Design the first pinion of an actuator's gearbox, 6,000 a year. It turns freely on the motor's shaft and is driven through a wrap-spring brake. Measure from its rear end, toward the motor.

- Shaft: 6 mm to z = 11.6, then 8 mm. A clip holds the pinion from behind.
- Wheel: module 0.8, 42 teeth, shift -0.3, 22.4 mm away, z = 0.7 to 5.9.
- Brake drum: 17 mm bore, from z = 10.3.
- Driver: two dogs from z = 11.8 to its disc at 19.6, at 60 to 125 and 235 to 300 degrees. It must turn about 20 degrees before it drives.
- Spring: 15.4 mm inside, with a tang turned inward about 44 degrees to each side of zero. When the load turns the pinion either way, the pinion must push a tang close to the coil.

It passes 0.8 N m when driving and 0.4 N m when the brake holds. It runs greased at up to 3,700 rpm.

Teeth, flange and dogs all lie along one axis, so the piece can be pressed whole, sintered and hardened. Only the bore is ground, to 6.04 mm.

The wheel fixes module 0.8, and 22.4 mm then leaves 14 teeth. A shift of 0.3 avoids undercut and keeps 1.8 mm of metal between tooth root and bore. The teeth are 9.6 mm long.

A flange of 16.4 x 2 mm closes the drum's mouth with 0.3 mm to spare and keeps the spring in. Two dogs stand 7.8 mm out of it, 14.8 mm across, inside the coils, with an 8.4 mm bore that clears the thicker shaft. The wide one, from 145 to 215 degrees, meets the driver after 20 degrees either way.

The narrow one, from -30 to 30 degrees, works the spring. Its flanks are undercut by 15 degrees, so its outer edge touches first and pushes the tang at its root. A radial flank would bend the tang's tip.

The part in OpenSCAD (millimetres):

```openscad
// Pinion. Free on the motor's shaft, and driven through its dogs.

$fn = 96;
eps = 0.01;

PINION = [0.8, 14, 0.3];  // module, teeth, shift
PRESSURE_ANGLE = 20;
BACKLASH = 0.075;  // each gear's teeth are thinned by this many modules
PINION_W = 9.6;
PINION_BORE = 6.04;
BRAKE_DISC_D = 16.4;
PINION_FLANGE = 2;
DOG_BORE = 8.4;
DOG_D = 14.8;
DOG_L = 7.8;
PINION_DOGS = [[-30, 30, 15], [145, 215, 0]];  // start, end, undercut

flange = PINION_W + PINION_FLANGE;

function polar(radius, angle, centre = [0, 0]) =
    centre + radius * [cos(angle), sin(angle)];

function degrees(angle) = angle * 180 / PI;

function involute(angle) = degrees(tan(angle)) - angle;

// Involute teeth with round roots, the first tooth on +x.
module gear_outline(gear) {
    size = gear[0];
    teeth = gear[1];
    shift = gear[2];
    step = 360 / teeth;

    pitch_r = size * teeth / 2;
    base_r = pitch_r * cos(PRESSURE_ANGLE);
    tip_r = pitch_r + size * (1 + shift);
    root_r = pitch_r - size * (1.25 - shift);
    foot_r = max(base_r, root_r + 0.25 * size);

    // Half of a tooth's angle at a radius
    function half(radius) =
        (90 + degrees(2 * shift * tan(PRESSURE_ANGLE) - BACKLASH)) / teeth
        + involute(PRESSURE_ANGLE) - involute(acos(min(base_r / radius, 1)));

    // Flank points lie closer together towards the foot, where it curves most
    flank_steps = 10;
    radii = [for (i = [0 : flank_steps]) foot_r + (tip_r - foot_r) * pow(i / flank_steps, 2)];
    tip_half = half(tip_r);
    tip_steps = 4;

    // The root's arc runs from foot to foot through the root radius
    gap_half = step / 2 - half(foot_r);
    chord_half = foot_r * sin(gap_half);
    depth = foot_r * cos(gap_half) - root_r;
    arc_r = (chord_half * chord_half + depth * depth) / (2 * depth);
    arc_half = acos(1 - depth / arc_r);
    arc_steps = 24;

    polygon([
        for (k = [0 : teeth - 1]) each concat(
            [for (r = radii) polar(r, k * step - half(r))],
            [for (i = [1 : tip_steps - 1])
                polar(tip_r, k * step + tip_half * (2 * i / tip_steps - 1))],
            [for (i = [flank_steps : -1 : 0]) polar(radii[i], k * step + half(radii[i]))],
            [for (i = [1 : arc_steps - 1])
                polar(arc_r,
                      (k + 0.5) * step + 180 + arc_half * (1 - 2 * i / arc_steps),
                      polar(root_r + arc_r, (k + 0.5) * step))]
        )
    ]);
}

module dog(angles, bore) {
    start = angles[0];
    end = angles[1];
    undercut = angles[2];
    half = (end - start) / 2;
    apex = polar(DOG_D / 2 * sin(undercut) / sin(half + undercut), start + half);

    difference() {
        offset(r = 0.3) offset(delta = -0.3)
            intersection() {
                polygon([
                    apex,
                    polar(DOG_D, start - undercut, apex),
                    polar(DOG_D, end + undercut, apex)
                ]);
                circle(d = DOG_D);
            }
        circle(d = bore);
    }
}

difference() {
    union() {
        linear_extrude(PINION_W + eps)
            gear_outline(PINION);
        translate([0, 0, PINION_W])
            cylinder(d = BRAKE_DISC_D, h = PINION_FLANGE);
        for (angles = PINION_DOGS)
            translate([0, 0, flange - eps])
                linear_extrude(DOG_L + eps)
                    dog(angles, DOG_BORE);
    }
    translate([0, 0, -eps])
        cylinder(d = PINION_BORE, h = flange + 2 * eps);
}
```
